- Lid of a robot pedestal; it carries the swing reducer.
- Datum: centre of the top face, x right, y back.
- Reducer, hanging below: flange 190 mm, body 160 mm passing up through the plate, sixteen M6 from below on a 175 mm circle, first at 11.25°.
- Pedestal: 244 mm square flange with M12 threads at (±104, ±104) and M8 at (-84, 85).
- A stop tongue on the turning part sweeps 3 mm above the plate. It must hit something solid at (-104, 104) only, with up to 18 kN.
- A 6 mm pin marks zero at (95, -35).
- Tilting moment: 2.5 kN·m.
- Yearly need: 50.

Sixteen screws share the tilt: the worst one carries 4 x 2,500 / (16 x 0.175) = 3.6 kN. A 12 mm S235 plate gives an M6 thread 11.5 mm of steel for that.

The 240 mm square is laser cut. Cut plate is not flat or round enough for a reducer, so a 191 mm seat is milled 0.5 mm into the underside, and the 160 mm bore is milled to centre the body.

Three corner holes are countersunk and keep their heads out of the tongue's way. The fourth is plain, so that the head of an M12 cap screw stands up as the stop. In shear, 18,000 N / 84 mm² is 214 MPa. The M8 beside it helps to hold the struck corner; its counterbore is 6.5 mm deep, so the head passes 1.5 mm under the tongue. The left edge has a 10 mm notch.

CAD program (FreeCAD, mm):

```python
"""Top plate. z = 0 is the underside; the brief's datum, the top face, lies at z = 12."""

import math
import FreeCAD as App
import Part
from FreeCAD import Vector

CLEAR = {3: 3.4, 4: 4.5, 5: 5.5, 6: 6.6, 8: 9.0, 10: 11.0, 12: 13.5, 16: 18.0}
SINK = {3: 6.5, 5: 9.5, 6: 11.0, 8: 14.0, 10: 18.0}  # counterbores for ISO 4762 heads
CONE_HEAD = 2.24  # ISO 10642: head over thread
LEAD = 0.5  # lead-in chamfer
BREAK = 0.5  # chamfer of the cut edges that a hand meets


def ring(count, circle, start=0.0, centre=(0, 0)):
    """Points evenly spaced on a circle of that diameter."""
    return [polar(circle / 2, start + 360 * k / count, centre) for k in range(count)]


def polar(radius, angle, centre=(0, 0)):
    return (centre[0] + radius * math.cos(math.radians(angle)), centre[1] + radius * math.sin(math.radians(angle)))


def square(half):
    return [(half, half), (-half, half), (-half, -half), (half, -half)]


ZERO_D = 6
RED_BODY_D = 160
CASE_HOLES = ring(16, 175, 11.25)
TOP_W, TOP_T, TOP_R = 240, 12, 3
TOP_SKIM = 0.5  # the reducer's flange lies on a milled face
CORNER_HOLES = square(104)
STOP_CORNER = CORNER_HOLES[1]
STOP_MATE, STOP_MATE_SINK = (-84, 85), 6.5  # a second screw holds the corner that the base's stop strikes
TOP_NOTCH_Y, TOP_NOTCH_W, TOP_NOTCH_DEPTH = 72, 10, 10
BASE_ZERO = (95, -35)  # at base 0
SUNK_CORNERS = [p for p in CORNER_HOLES if p != STOP_CORNER]
CASE_SEAT_D = 191


def hole(part, points, z, d, depth):
    """Holes that go down from z."""
    return part.cut([Part.makeCylinder(d / 2, depth, Vector(x, y, z - depth)) for x, y in points])


def countersink(part, points, z, m):
    depth = (CONE_HEAD - 1) * m / 2
    return part.cut([Part.makeCone(m / 2, CONE_HEAD * m / 2, depth, Vector(x, y, z - depth)) for x, y in points])


def rim(part, z):
    """The outer edges of the largest face at that height."""
    faces = [f for f in part.Faces if abs(f.CenterOfMass.z - z) < 0.01]
    return max(faces, key=lambda f: f.Area).OuterWire.Edges


def top_plate_outline():
    h = TOP_W / 2
    c = h - TOP_R
    r = TOP_NOTCH_W / 2
    low, high = TOP_NOTCH_Y - r, TOP_NOTCH_Y + r
    end = -h + TOP_NOTCH_DEPTH

    def line(a, b):
        return Part.LineSegment(Vector(*a), Vector(*b)).toShape()

    def arc(a, b, c):
        return Part.Arc(Vector(*a), Vector(*b), Vector(*c)).toShape()

    return Part.Face(Part.Wire([
        line((-c, -h), (c, -h)),
        arc((c, -h), polar(TOP_R, -45, (c, -c)), (h, -c)),
        line((h, -c), (h, c)),
        arc((h, c), polar(TOP_R, 45, (c, c)), (c, h)),
        line((c, h), (-c, h)),
        arc((-c, h), polar(TOP_R, 135, (-c, c)), (-h, c)),
        line((-h, c), (-h, high)),
        line((-h, high), (end - r, high)),
        arc((end - r, high), (end, TOP_NOTCH_Y), (end - r, low)),
        line((end - r, low), (-h, low)),
        line((-h, low), (-h, -c)),
        arc((-h, -c), polar(TOP_R, 225, (-c, -c)), (-c, -h)),
    ]))


plate = top_plate_outline().extrude(Vector(0, 0, TOP_T))
plate = plate.makeChamfer(BREAK, rim(plate, TOP_T))
plate = plate.cut(Part.makeCylinder(CASE_SEAT_D / 2, TOP_SKIM))
plate = plate.cut(Part.makeCylinder(RED_BODY_D / 2, TOP_T, Vector(0, 0, TOP_SKIM)))
plate = plate.cut(Part.makeCone(RED_BODY_D / 2 + LEAD, RED_BODY_D / 2 - LEAD, 2 * LEAD, Vector(0, 0, TOP_SKIM)))
plate = hole(plate, CASE_HOLES, TOP_T, 6, TOP_T)
plate = hole(plate, CORNER_HOLES, TOP_T, CLEAR[12], TOP_T)
plate = countersink(plate, SUNK_CORNERS, TOP_T, 12)
plate = hole(plate, [STOP_MATE], TOP_T, CLEAR[8], TOP_T)
plate = hole(plate, [STOP_MATE], TOP_T, SINK[8], STOP_MATE_SINK)
plate = hole(plate, [BASE_ZERO], TOP_T, ZERO_D, TOP_T)

result = plate.removeSplitter()
Part.show(result)
```
